Please close the outer side of a turntable wheel's hub. The cover turns with the wheel, keeps the bearing in and holds a shaft seal.

Measured from the hub's end face, outward positive:
- The hub's bore is 89.95 mm. The bearing's outer ring sits in it with its face at -2, and may be touched only outside 82 mm.
- The hub has six M8 threads on a 106 mm circle.
- The hub's face lies in a recess of the wheel, 144 mm across.
- The seal is 60 × 75 × 8. It runs on a fixed sleeve of 60 mm that passes through the cover.
- The wall of the wheel's box stands still at +12. Nothing that turns may touch it.

Side forces are small. Grease is inside, dust and splashed water outside. We make 200 wheels a year.

There are only 12 mm between hub and wall, and that settles the shape. The cover is a disc 10 mm thick, which leaves 2 mm to the wall. Screw heads on top would strike it, so the six holes are countersunk.

The thickness is used up exactly: a seat 8 mm deep for the seal, open toward the bearing, and a 2 mm shoulder behind it that stops the seal from being pushed out. The shoulder's 62 mm bore clears the fixed sleeve by 1 mm.

A spigot, 2 mm high and 89.9 mm across, centres the cover in the hub and reaches the bearing's outer ring. It is bored to 82 mm to stay off the rollers. Spigot and seal seat are turned in one chucking, so the seal runs true to the wheel.

C45 bar, turned, parted off, drilled and oiled, is enough; the outside of 130 mm fits in the recess.

The model, in build123d:

```python
"""Bearing cover."""

from math import cos, hypot, radians, sin
from build123d import *

HUB_W = 56
BEARING_D, BEARING_W, BEARING_GAP = 90, 23, 6  # spherical roller bearing 22210 with C3 clearance, which its tight seat asks for
HUB_BORE = BEARING_D - 0.05  # P7, for an outer ring that turns under its load
HUB_RIB_D = 82  # the bearing may be touched only outside this diameter
SPACER_D = 60
SEAL_D, SEAL_W = 75, 8  # shaft seal DIN 3760 60 x 75 x 8
COVER_D, COVER_T, COVER_PCD, COVER_SCREWS = 130, 10, 106, 6
BEARING_OUT = BEARING_GAP / 2 + BEARING_W
SPIGOT_H = HUB_W / 2 - BEARING_OUT


def circle_points(diameter, count, start=0):
    return [(diameter / 2 * cos(a), diameter / 2 * sin(a)) for a in (radians(start + 360 * k / count) for k in range(count))]


def chamfered(steps):
    """The points (diameter, z) of a turned outline whose steps are (diameter, z) or (diameter, z, chamfer)."""
    points = []
    for k, (d, z, *size) in enumerate(steps):
        if not size:
            points.append((d, z))
            continue
        for other in (steps[k - 1], steps[(k + 1) % len(steps)]):
            share = size[0] / hypot((other[0] - d) / 2, other[1] - z)
            points.append((d + (other[0] - d) * share, z + (other[1] - z) * share))
    return points


def half_section(outside, bore=None):
    """The sketch of a turned piece; outside and bore both run upward."""
    bore = bore or [(0, outside[0][1]), (0, outside[-1][1])]
    with BuildSketch(Plane.XZ) as section:
        Polygon(*[(d / 2, z) for d, z in chamfered(outside + bore[::-1])], align=None)
    return section.sketch


HUB_SCREWS = circle_points(COVER_PCD, COVER_SCREWS)


def seal_bore(thickness):
    """The cover's bore: clear of the rollers, then the seal's seat and its shoulder."""
    return [(HUB_RIB_D, -SPIGOT_H), (HUB_RIB_D, 0), (SEAL_D, 0, 0.5), (SEAL_D, SEAL_W), (SPACER_D + 2, SEAL_W), (SPACER_D + 2, thickness, 0.5)]


HUB_SPIGOT = [(HUB_BORE - 0.05, -SPIGOT_H, 0.5), (HUB_BORE - 0.05, 0)]
COVER_OUTSIDE = HUB_SPIGOT + [(COVER_D, 0, 0.5), (COVER_D, COVER_T, 1)]
COUNTERSINK_D = 18
outside = COVER_OUTSIDE
length = COVER_T

with BuildPart() as cover:
    revolve(half_section(outside, seal_bore(length)), Axis.Z)
    with Locations(Plane.XY.offset(COVER_T)), Locations(*HUB_SCREWS):
        CounterSinkHole(9 / 2, COUNTERSINK_D / 2, counter_sink_angle=90)

result = cover.part
```
